The gyro unit that steadies a model helicopter needs a flat seat low in the rear of the frame.

- Unit: 36 × 28 × 15 mm, 24 g, stuck down on two foam tapes. Each tape is 34 × 9 × 2 mm, and they lie 8 mm either side of the centreline.
- Two cross bars, 8 mm wide, carry the seat. Measured from the rear bar's middle, the front bar is at 31 mm and the unit's middle at 16 mm.
- Each bar has M3 threads on the centreline and 9 mm to either side.
- The frame sides are 50 mm apart.
- In hard manoeuvres the unit weighs 9.5 times its normal weight. The seat must not flex noticeably, since the unit measures rotation.
- 300 are needed yearly.

Stiffness matters here, not strength: the unit presses with only 0.024 × 9.81 × 9.5 = 2.2 N. A 2 mm phenolic laminate plate, 40 mm wide over a 31 mm span, sags about 0.01 mm under that, so nothing thicker is needed. 

The plate is 46 × 40 mm. It runs 7 mm past the rear bar's middle and 8 mm past the front one's, and carries the whole unit, with 5 mm left to each frame side.

Two M3 screws on the centreline hold it. Their 5.7 mm heads stand in the 7 mm gap between the tapes and are 1.65 mm high, below the 2 mm tape, so the unit can sit right over them. The price is that the unit must come off before the shelf can.

It is routed from sheet with 4 mm corners and two drilled holes.

The part in FreeCAD (millimetres):

```python
"""Gyro shelf. x points forward from the rotor mast's axis, which stands 25 mm in front of the rear bar's middle; z = 0 is the underside, which lies on the bars."""

import FreeCAD as App
import Part
from FreeCAD import Vector

CLEAR = {2: 2.1, 2.5: 2.7, 3: 3.2, 4: 4.3}
plate_t = 2
gyro_bar_xs = (-25, 6)
gyro_shelf_x = (-32, 14)

gyro_shelf_screws = [(x, 0) for x in gyro_bar_xs]
span = gyro_shelf_x
width = 40
screws = gyro_shelf_screws

part = Part.makeBox(span[1] - span[0], width, plate_t, Vector(span[0], -width / 2, 0))
corners = [e for e in part.Edges if e.BoundBox.ZLength > plate_t / 2]
part = part.makeFillet(4, corners)

for x, y in screws:
    part = part.cut(Part.makeCylinder(CLEAR[3] / 2, plate_t + 2, Vector(x, y, -1)))

result = part
Part.show(result)
```
